- This part is what a pin catches to stop the motor of a robot joint when power fails.
- It turns on a round hub of Ø30, squeezed between two friction linings, Ø31 to Ø45, that let it slip at 1.7 Nm.
- The pin is Ø6, parallel to the axis, 33 mm from it. It moves 3 mm, starting 0.8 mm above the part.
- The pin may drop while the motor still turns, at up to 3,800 rpm in the worst case. The part should therefore be light.
- After a stop the motor may turn no more than 60° before it is caught.
- The surrounding bore is Ø85.
- Dry, closed housing; 9,000 needed a year.

Six spokes give a catch every 60°. At the pin's circle they leave the rotor about 41° of free turn between contacts, which is the room that the pin has to drop in.

The blow sets the rest. Each spoke tapers from 9 mm at its root to 3 mm at its tip, which keeps weight off the outside. The steady force is 1.66 Nm / 33 mm = 50 N. At the root, 9.5 mm away, that bends the 1.5 × 9 mm section with only 24 N/mm². The reserve is for impact, and spring steel resists denting at the edge.

The ring is blanked from 1.5 mm strip, with corners rounded to 1.5 mm. The pin goes 0.7 mm past the far face. Between the spokes the edge stays just outside the linings' Ø45, so they bear all round. The Ø30.3 bore leaves 0.15 mm a side on the hub.

The model, in build123d:

```python
"""Large brake ring."""

from math import cos, radians, sin
from types import SimpleNamespace
from build123d import *

SHOULDER_OFFSET = 140.5
WRIST_OFFSET = 102.5
BEARING_PRESS = 0.01
PRESS = 0.03
LARGE = SimpleNamespace(
    name="Large", barrel_d=121, port_d=117, mouth_d=119, blend=5, rim=70, span=SHOULDER_OFFSET,
    nose=-60.5, cuff=30, ring_d=118, band=4.5, seam=44.5, slant=17, top=81, bead=9, cap_wall=2.4, cap_roof=3.4,
    recess=6, pilot_d=110, lip_d=115, coupling_r=48.5, coupling_places=16, twist=10, locator=3, locator_length=10,
    flange=7, bolt=4, bolt_length=16, port_bolt_length=14, washer=(9, 0.8),  # at 3 Nm a screw, friction holds 380 Nm
    wall=3.2, web=5, sleeve=3.5, ribs=12, port_rib=4, port_rings=(15, 17.5, 40, 43, 54), window=(15, 28),
    gear_d=110, gear_seat=-31.5, brim=3.5, roller_width=24, spline_d=85, teeth=8, spline_pilot_d=64, flex_d=63, brim_seal_d=93,
    gear_bolt_r=51, gear_bolt_length=35, output_bolt_r=38.5, output_bolts=16, output_bolt_length=20,
    cam_web=4, cam_pilot=5, cam_screw=(2.5, 8), cam_screws=6, cam_seal=(28, 35, 4),
    stator_d=85, stator_bore=52, stack=(-17, 9), end_turns=6, rotor_seat_d=28, shaft_bore=16,
    bearing="6805", journal_d=25, bearing_d=37, bearing_width=7, inner_ring_d=28.8, front_seat=-32, stop_ring=(38, 1.5), shim=(30, 36.8), preload=100,
    tube_d=14, tube_bore=9, tube_hub_d=30, tube_neck=(15, 13), way_d=8, neck_d=15, bundle_d=3.5,
    tail=SimpleNamespace(bearing="6701", journal_d=12, bearing_d=18, bearing_width=4, inner_ring_d=13.9), boss_d=26,
    hub_d=30, hub_clip=(28.6, 1.5), lining=(31, 45), star_thick=1.5,
    disc=(45, 30.5, 0.5, 0.95), disc_travel=0.6,  # 125 N on two linings of friction 0.35 hold 170 Nm at the joint; forced against the gear's losses it slips at 245
    deck=36, plate=6, spigot=4, carrier_d=112, carrier_screws=(75, 165, 195, 285), carrier_screw_length=12,
    pin_r=33, pin_d=6, solenoid=(16, 16, 10), encoder_d=40, spacer_r=37,
    standoff_r=51.5, standoffs=(45, 135, 225, 315), standoff_length=40, board_d=108,
    terminal_room=19, terminal_r=36, motor_plug_room=20, motor_notch=5, encoder_sockets=(120, 240),
    loop=(270, 22, 15.5), bus_wire="AWG18", bus_amps=8, motor_wire="AWG16", motor_amps=14,
    rated=130, peak=204, speed=223,
)
SMALL = SimpleNamespace(
    name="Small", barrel_d=76, port_d=74, mouth_d=76, blend=4, rim=48, span=WRIST_OFFSET,
    nose=-43.5, cuff=20, ring_d=75.5, band=5, seam=32.5, slant=15, top=62, bead=5, cap_wall=2, cap_roof=2.8,
    recess=5, pilot_d=70, lip_d=73, coupling_r=30, coupling_places=12, twist=12, locator=2.5, locator_length=8,
    flange=6.5, bolt=3, bolt_length=14, port_bolt_length=14, washer=(7, 0.6),  # at 1.3 Nm a screw, friction holds 97 Nm
    wall=2.7, web=4, sleeve=3, ribs=8, port_rib=5.5, port_rings=(10, 12, 23, 25, 34), window=(11, 22),
    gear_d=70, gear_seat=-26.5, brim=2.5, roller_width=14, spline_d=50, teeth=6.5, spline_pilot_d=36, flex_d=35.5, brim_seal_d=54,
    gear_bolt_r=32, gear_bolt_length=22, output_bolt_r=22, output_bolts=8, output_bolt_length=18,
    cam_web=3, cam_pilot=4, cam_screw=(2, 6), cam_screws=4, cam_seal=(20, 26, 4),
    stator_d=50, stator_bore=31, stack=(-15, 1), end_turns=4, rotor_seat_d=19, shaft_bore=10,
    bearing="6803", journal_d=17, bearing_d=26, bearing_width=5, inner_ring_d=19.9, front_seat=-26, stop_ring=(26.8, 1.2), shim=(20, 25.8), preload=60,
    tube_d=9, tube_bore=6.2, tube_hub_d=26, tube_neck=(12, 7.5), way_d=6.2, neck_d=13, bundle_d=2.8,
    tail=SimpleNamespace(bearing="MR148", journal_d=8, bearing_d=14, bearing_width=4, inner_ring_d=9.9), boss_d=18,
    hub_d=22, hub_clip=(21, 1.2), lining=(23, 31), star_thick=1,
    disc=(31, 22.4, 0.3, 0.6), disc_travel=0.4,  # 42 N hold 41 Nm at the joint; forced, it slips at 61
    deck=22, plate=5, spigot=3, carrier_d=68.5, carrier_screws=(22.5, 157.5, 202.5, 337.5), carrier_screw_length=10,
    pin_r=20.5, pin_d=3, solenoid=(11, 14, 6), encoder_d=26, spacer_r=21,
    standoff_r=30.5, standoffs=(60, 180, 300), standoff_length=35, board_d=66,
    terminal_room=13.5, terminal_r=23, motor_plug_room=10, motor_notch=2, encoder_sockets=(136, 256),
    loop=(240, 14, 11.5), bus_wire="AWG22", bus_amps=4, motor_wire="AWG22", motor_amps=3,
    rated=14, peak=34, speed=237,
)
LIP_LAP = 1
LOCATOR_FLAT = 0.3
SHAFT_SEAL = 5
ROTOR_SPRING, TAIL_SPRING, SPRING_SHIM = (2, 0.4), (0.8, 0.2), 0.5  # the wave springs' room and strip
BEARING_PLATE = 1.5
BEARING_PROUD = 0.2
HUB_STEP = 0.5
END_STEP = 0.1
LINING = 1
BRAKE_FLANGE = 1.2
BRAKE_GAP = 0.8
SPACER_LENGTH = 18
RING_HEIGHT = 4
RING_DRAW = 0.4
RING_HUB = 3.5
MOTOR_RING = 2
OUTPUT_RING = 7
TAIL_SEAT = OUTPUT_RING + RING_HEIGHT + RING_HUB
BRIDGE_WALL = 3
READER = (8, 18, 3)
READER_GAP = 0.5
for size in (LARGE, SMALL):
    size.seat = size.rim - size.recess  # barrel axis to the port's seat
    size.face = size.seat - size.span  # z of the output flange's face
    size.lip = size.nose - size.band - LIP_LAP
    size.washer_seat = size.flange - size.washer[1]
    size.keyhole_d = size.washer[0] + 0.6
    size.roller_face = size.gear_seat - size.brim - size.roller_width
    size.spline_face = size.face + size.flange
    size.cam_face = size.roller_face - size.teeth
    size.shaft_end = size.cam_face + size.cam_web
    size.shaft_top = size.deck + MOTOR_RING - RING_DRAW
    size.end_d = size.journal_d - END_STEP  # the lip seal's track, within h11 of DIN 3760
    size.hub_seat_d = size.journal_d + HUB_STEP
    size.end_screw_r = (size.end_d + size.shaft_bore) / 4
    size.stop_face = size.front_seat - ROTOR_SPRING[0] - SPRING_SHIM
    size.seal_seat = size.stop_face - size.stop_ring[1] - SHAFT_SEAL
    size.hub_end = size.seal_seat - 0.5
    size.sleeve_top = size.deck - size.plate
    size.rear_seat = size.sleeve_top - size.spigot - BEARING_PROUD
    size.plate_face = size.rear_seat - BEARING_PLATE
    size.plate_screw_r = size.bearing_d / 2 + 2.5
    size.ledge_d = size.bearing_d - 3  # what bears on an outer ring ends here
    size.rotor = (size.stack[0] - 1, size.stack[1] + 1)
    size.board = size.deck + BRIDGE_WALL + SPACER_LENGTH
    size.carrier_screw_r = size.gear_bolt_r - 1
    size.channel_r = (size.stator_d / 2 + size.sleeve + size.barrel_d / 2 - size.wall) / 2
    size.post_r = size.stator_d / 2 - 2.5
    size.hub_screw_r = size.tube_hub_d / 2 - 3.7
    size.deck_spigot_d = size.encoder_d + 2 * READER_GAP
    size.reader_r = (size.deck_spigot_d + READER[0]) / 2
    size.bush_length = size.tail.journal_d / 2
    size.tail_floor = TAIL_SEAT + size.tail.bearing_width + TAIL_SPRING[0]
    size.bridge_top = size.tail_floor + size.bush_length
    size.hub_height = size.cam_face - 0.5 - size.face
    size.seal_floor = size.hub_height - size.cam_seal[2]
    size.locator_seat = size.port_d / 2 - LOCATOR_FLAT  # on base, elbow and tool ring
    size.mouth_seat = size.mouth_d / 2 - LOCATOR_FLAT  # on a housing
    size.counterbore = (1.5 * size.bolt + 1.5, size.bolt + 0.5)
    size.ground_d = size.journal_d + BEARING_PRESS
    size.tube_seat_d = size.tail.journal_d + BEARING_PRESS / 2
    size.bush_seat_d = size.tube_seat_d - PRESS
    size.flats = size.hub_d - 2
    size.brake_face = size.plate_face - BRAKE_GAP - BRAKE_FLANGE
    size.star = size.brake_face - LINING - size.star_thick
    size.brake_plate = size.star - LINING - size.star_thick
    size.clip_seat = size.brake_plate - size.disc[2] - size.disc[3] + size.disc_travel
    size.star_bore = size.hub_d + 0.3


def spaced(count):
    """Angles of an even pattern that leaves the x axis free."""
    return [(k + 0.5) * 360 / count for k in range(count)]


def spokes(angles, root, tip):
    """The corners of a star; root and tip are a spoke's distance from the middle and its width there."""
    side = [(root[0], -root[1] / 2), (tip[0], -tip[1] / 2), (tip[0], tip[1] / 2), (root[0], root[1] / 2)]
    return [(x * cos(radians(a)) - y * sin(radians(a)), x * sin(radians(a)) + y * cos(radians(a))) for a in angles for x, y in side]


def brake_ring_corners(s):
    """Six spokes, between which the pin drops. They taper, so that the ring is light when it strikes."""
    return spokes(spaced(6), (s.lining[1] / 2 + 1, 1.5 * s.pin_d), (s.pin_r + s.pin_d / 2 + 0.5, 2 * s.star_thick))


LARGE.runs = dict(motor=70, thermistor=70, brake=36, encoder=37, tube_power=50, tube_can=80, tied_power=28, tied_can=36)
SMALL.runs = dict(motor=55, thermistor=65, brake=32, encoder=30, tube_power=28, tube_can=45, port_power=35, port_can=51, tied_power=22, tied_can=39)
s = LARGE

with BuildPart() as part:
    with BuildSketch() as outline:
        Polygon(*brake_ring_corners(s), align=None)
        fillet(outline.vertices(), s.star_thick)
        Circle(s.star_bore / 2, mode=Mode.SUBTRACT)
    extrude(amount=s.star_thick)

result = part.part
```
